At the left end of a sliding row, the last plate has nothing that joins it to its foot. Please design that link.

Work from the bore axis and the plate's outer face. The plate is 10 mm thick and can be threaded M5 at ±11 mm, 53 mm below the axis. The foot's upright stands directly under the plate, in the same plane and equally thick. Two M5 screws come through it from the row side at ±11 mm, 74 mm below the axis, and reach 7.5 mm past its outer face.

Room: a round cover of 46 mm radius sits on the same outer face, and the foot's base begins 98 mm below the axis. The cover must come off without touching the link.

If the foot jams, the air muscle behind the plate pulls along the axis: 280 N when it is 6 mm short, nothing at 12 mm, and so at least 560 N when it is held at full length. 5 a year, in a laboratory.

The link bridges two plates that lie edge to edge, so a flat bar across their outer faces is enough. I mill it from 6061: 40 mm wide, 41 mm high and 10 mm thick.

Its top edge is 47 mm below the axis, 1 mm clear of the round cover. Its lower edge, at 88 mm, stays 10 mm above the foot's base.

The lower pair of holes is threaded M5 and takes the screws from the upright. The upper pair is counterbored 5.5 mm deep, so the heads do not stand out, and M5 × 12 screws get 7.5 mm of thread in the plate.

In a jam the link bends. Across the lower threads 30 mm of width is left: 560 × 74 / (30 × 10² / 6) = 83 MPa. At the counterbores, counting only the 21 mm left between and beside them, it is 560 × 53 / 350 = 85 MPa. Both are low for 6061-T6.

But 560 N is the least, for a muscle's pull climbs steeply toward full length. Measure it before the link goes into use: hold the plate itself through a load cell, with the muscle at full length and the link off, and raise the air slowly toward full pressure. The upper screws sit only 6 mm above the plate's lower edge, so at 1 kN each carries 1000 × 59 / 6 / 2 = 4.9 kN, and I allow no more on a stainless M5. If the pull reaches 1 kN before full pressure, stop there and limit this muscle's air to that pressure; it will then shorten less.

CAD program (CadQuery, mm):

```python
"""End strap. Ties the left end plate to its foot."""

import cadquery as cq

CLEAR = {3: 3.4, 4: 4.5, 5: 5.5}
COUNTERBORE = {3: 6.5, 4: 8, 5: 9.5}
RING_T = 10
RING_CORNER_R = 2
TAB_W, TAB_DROP = 40, 88
TAB_SCREWS = [(x, -74) for x in (-11, 11)]
STRAP_TOP, STRAP_SCREWS = -47, [(x, -53) for x, _ in TAB_SCREWS]
WEB_SEAT = 5.5

result = (
    cq.Workplane("XY")
    .center(0, (STRAP_TOP - TAB_DROP) / 2)
    .rect(TAB_W, STRAP_TOP + TAB_DROP)
    .extrude(RING_T)
    .edges("|Z")
    .fillet(RING_CORNER_R)
    .faces(">Z")
    .workplane(origin=(0, 0, RING_T))
    .pushPoints(TAB_SCREWS)
    .hole(5)
    .faces(">Z")
    .workplane(origin=(0, 0, RING_T))
    .pushPoints(STRAP_SCREWS)
    .cboreHole(CLEAR[5], COUNTERBORE[5], WEB_SEAT)
)
```
